Design the short shaft that carries drive from a belt pulley into a strain-wave reducer at a robot's wrist. Datum: the outer face of its ball bearing, with lengths inward. The bearing is 10 x 26 x 8 mm and fills 0 to 8. A lip seal for a 14 mm track sits from 9.5 to 15.5. The reducer's wave generator begins at 16, with a 10 mm bore 7.5 deep that has a flat 4 from the axis and an M4 thread behind it. Outside the datum sits the pulley, with the same bore and flat, 11 deep. Its belt runs on a pitch circle of 28.65 mm, centred 11.8 outside the datum. Torque is 1.3 N·m steady and 3.2 at peaks, at up to 5,600 rpm. The generator thrusts both ways, and only this bearing can take it. Grease inside, belt room outside. Each robot has one: 1,500 a year.

Thrust in both directions means that pulley, bearing, shaft and generator have to be one clamped stack. So the shaft is hollow, 4.5 mm, and a single long M4 screw runs from the pulley into the generator's thread. The shaft stops 0.5 short in both bores, so the screw clamps the pieces and not the shaft's ends.

A 14 mm collar from 8 to 16 is the shoulder for the bearing, the stop for the generator and the seal's track. Both 10 mm ends have a milled flat for the torque. Counted only as a tube of 8 outside, the flatted end sees 16 × 3,200 × 8 / (π(8⁴ − 4.5⁴)) = 35 MPa at peak.

The belt bends that end too. Its peak pull is 3,200 / 14.3 = 224 N; with half as much again for the belt's tension, 335 N act 11.8 from the bearing's face. That is 3,950 N·mm, and 32 × 3,950 × 8 / (π(8⁴ − 4.5⁴)) = 87 MPa in the same tube, or √(87² + 3 × 35²) = 106 MPa together. Doubled for the notch where the flat ends, the bending is about 175 MPa, and C45 bears some 280 in rotating bending.

Strength suffices, and the seal lip's wear decides the steel. C45 takes induction hardening on the track. Track and bearing seat are then ground, and the shaft is blackened.

The shaft is pushed outward through the seal, and a free lip for 14 is about 13. With only a 0.4 mm chamfer the collar's leading end would have an edge of 13.2 mm, where the lip can catch and be cut. So that end has a smooth taper from 12.5 mm at 8 to 14 mm at 10, about 20°. It enters the lip with 0.25 to spare all round, and the 10 mm end, by then in the bearing, keeps it central. In service the lip runs further in, on the full 14 mm. The 12.5 mm face is still shoulder enough for the bearing, which asks for 12.

The model, in CadQuery:

```python
"""Bend shaft, about z. z = 0 is the outer face of its bearing and +z points outward, so lengths inward are negative here."""

import cadquery as cq

PULLEY_FLAT = 4
PULLEY_SEAT = 11
INPUT_BEARING = (10, 26, 8)
INPUT_SEAL = (14, 26, 6)

COLLAR_END, BEND_END = -16, -23  # from the bearing's outer face; the collar is the seal's track
SEAL_TAPER = (12.5, 2)  # diameter at the bearing, and length; it opens the seal's lip as the shaft goes in
BEND_SHAFT = [
    (2.25, BEND_END),
    (5 - 0.4, BEND_END),
    (5, BEND_END + 0.4),
    (5, COLLAR_END),
    (INPUT_SEAL[0] / 2, COLLAR_END),
    (INPUT_SEAL[0] / 2, -INPUT_BEARING[2] - SEAL_TAPER[1]),
    (SEAL_TAPER[0] / 2, -INPUT_BEARING[2]),
    (5, -INPUT_BEARING[2]),
    (5, PULLEY_SEAT - 0.5 - 0.4),
    (5 - 0.4, PULLEY_SEAT - 0.5),
    (2.25, PULLEY_SEAT - 0.5),
]

shaft = cq.Workplane("XZ").polyline(BEND_SHAFT).close().revolve(360, (0, 0), (0, 1))

for start, end in ((BEND_END - 6, COLLAR_END), (0, PULLEY_SEAT + 6)):
    flat = (
        cq.Workplane("YZ")
        .workplane(offset=PULLEY_FLAT)
        .center(0, (start + end) / 2)
        .rect(20, end - start)
        .extrude(2)
    )
    shaft = shaft.cut(flat)

result = shaft
```
